The lift cylinder of a drilling rig's boom needs its front hinge pin, 20 a year. The boom has two 20 mm side plates, bored 80 mm in line, with outer faces 260 mm apart. Between them sits the cylinder's greased eye, 219 mm wide with an 80 mm bore, which rocks on the pin under up to 563 kN. On one outer face a 12 mm thick stop bar is welded with its straight edge 42.5 mm from the axis; the pin must not turn in the plates. On the other face lies a 100 mm retaining disc with a 17.5 mm hole for an M16 bolt.

Bending decides it. With the load spread over eye and plates the moment is 563 x (20 / 4 + 219 / 8) = 18.2 kNm, which is 366 MPa in an 80 mm pin. Mild steel would yield, so I use 42CrMo4, good for about 650 MPa at this size.

It is turned to 79.75 mm, which leaves 0.25 of play for assembly. The shank is induction hardened and ground, because the eye rubs on it. A head of 100 x 12 mm bears on one plate. A flat milled on it, 42 mm from the axis, lies 0.5 off the stop bar, so the pin can't follow the eye round and wear the plates.

Under the head a 3 mm relief lets the grinding wheel run out. The far end is flush at 260 mm, tapped M16 for the disc's bolt, and tapered over its last 3 mm to find the second bore.

The model, in OpenSCAD:

```openscad
// Pin 80x260.

$fn = 192;

PITCH = 2;  // ISO metric coarse, M16
PIN_PLAY = 0.25;
PIN_HEAD = 12;
RELIEF = 3;
PIN_FLAT = 2;
BOOM_HALF = 130;
eps = 0.01;

d = 80;
length = 2 * BOOM_HALF;
flat = true;

r = (d - PIN_PLAY) / 2;
head = d / 2 + 10;

// A hole of that depth, down from the origin.
module hole(d, depth) {
    translate([0, 0, -depth])
        cylinder(d = d, h = depth + eps);
}

// A blind thread, with the core hole three pitches deeper.
module blind_tap(d, pitch, depth) {
    hole(d, depth);
    hole(d - pitch, depth + 3 * pitch);
}

difference() {
    rotate_extrude()
        polygon([
            [0, -PIN_HEAD],
            [head - 2, -PIN_HEAD],
            [head, 2 - PIN_HEAD],
            [head, 0],
            [r - 0.5, 0],
            [r - 0.5, RELIEF],
            [r, RELIEF],
            [r, length - 3],
            [r - 1.5, length],
            [0, length]
        ]);

    translate([0, 0, length])
        blind_tap(16, PITCH, 30);

    if (flat)
        translate([d / 2 + PIN_FLAT, -head, -PIN_HEAD - eps])
            cube([head - d / 2 - PIN_FLAT + eps, 2 * head, PIN_HEAD + 2 * eps]);
}
```
